- White disc that closes the middle of a glowing ring on a toy's shoulder.
- Datum: the ring's axis at the floor of its dish, z outward.
- Dish: 28.2 mm across, its rim 1.3 mm high. The floor has a 16 mm bore, 1.1 mm deep.
- A lamp stands in the bore, its tip 0.1 mm below the dish's floor. Its light must reach the bore's edge all round.
- Small fingers will try to pick the disc off.
- Exposed to knocks when the toy falls over.
- Two per toy, 200,000 a year.

The cap must locate itself without shading the lamp. A ring behind it, 15.9 mm across and 0.5 mm deep, fits the 16 mm bore. Four gaps of 8 mm cut that ring down to short arcs, which still centre the cap and let most of the light past. The gaps alone don't light the edge all round: with a ring 1 mm deep, the four arcs, each 4.1 mm long, would shade a third of it. At 0.5 mm deep the ring still enters the bore, and leaves 0.6 mm open beneath it all round.

The back is recessed 0.8 mm in the middle. That leaves 0.9 mm over the lamp's tip; a flat back would leave 0.1 mm.

The disc is 28 mm across, so only 0.1 mm shows round its edge. Its lower 1.3 mm is sunk in the dish, where a fingernail finds little hold, and glue keeps it there. The edge is rounded and the face slightly domed. It is injection moulded in white ABS, 1.7 mm thick in the middle.

CAD program (OpenSCAD, mm):

```openscad
// Shoulder cap.

$fn = 192;

DRAFT = 0.75;
CAP_D = 28;
RING_FLOOR = 1.1;
CAP_SPIGOT = 15.9;

// Points along an arc, from angle a0 to a1.
function arc(centre, r, a0, a1, steps = 16) =
    [for (k = [0 : steps]) let (a = a0 + (a1 - a0) * k / steps)
        centre + r * [cos(a), sin(a)]];

// A pocket of those sizes at z0, which grows toward z1 below it.
module block(x0, x1, y0, y1, z0, z1, draft = DRAFT) {
    w = x1 - x0;
    l = y1 - y0;
    h = z0 - z1;
    g = h * tan(draft);
    translate([(x0 + x1) / 2, (y0 + y1) / 2, z0])
        mirror([0, 0, 1])
            linear_extrude(height = h, scale = [(w + 2 * g) / w, (l + 2 * g) / l])
                square([w, l], center = true);
}

// A shallow white disc with a ring behind it that locates it.
module button(d, high, spigot, deep = 1.4) {
    edge_r = 0.8;
    crown_r = 30;
    slope = atan(0.6 / (d / 2 - d / 5));  // fall of the face toward the rim
    edge_z = high - 0.6 - edge_r * tan((90 - slope) / 2);
    crown_x = d / 5 - crown_r * tan(slope / 2);

    rotate_extrude()
        polygon(concat(
            [
                [0, 0.8],
                [spigot / 2 - 1.1, 0.8],
                [spigot / 2 - 1.1, -deep],
                [spigot / 2 - 0.2, -deep],
                [spigot / 2, 0.3 - deep],
                [spigot / 2, 0],
                [d / 2, 0]
            ],
            arc([d / 2 - edge_r, edge_z], edge_r, 0, 90 - slope),
            arc([crown_x, high - crown_r], crown_r, 90 - slope, 90),
            [[0, high]]
        ));
}

difference() {
    button(CAP_D, 2.5, CAP_SPIGOT, RING_FLOOR - 0.6);  // light passes beneath the ring, all round
    for (a = [0 : 90 : 270])  // gaps that let the light into the ring
        rotate([0, 0, a])
            block(0, CAP_SPIGOT, -4, 4, 0, -2);
}
```
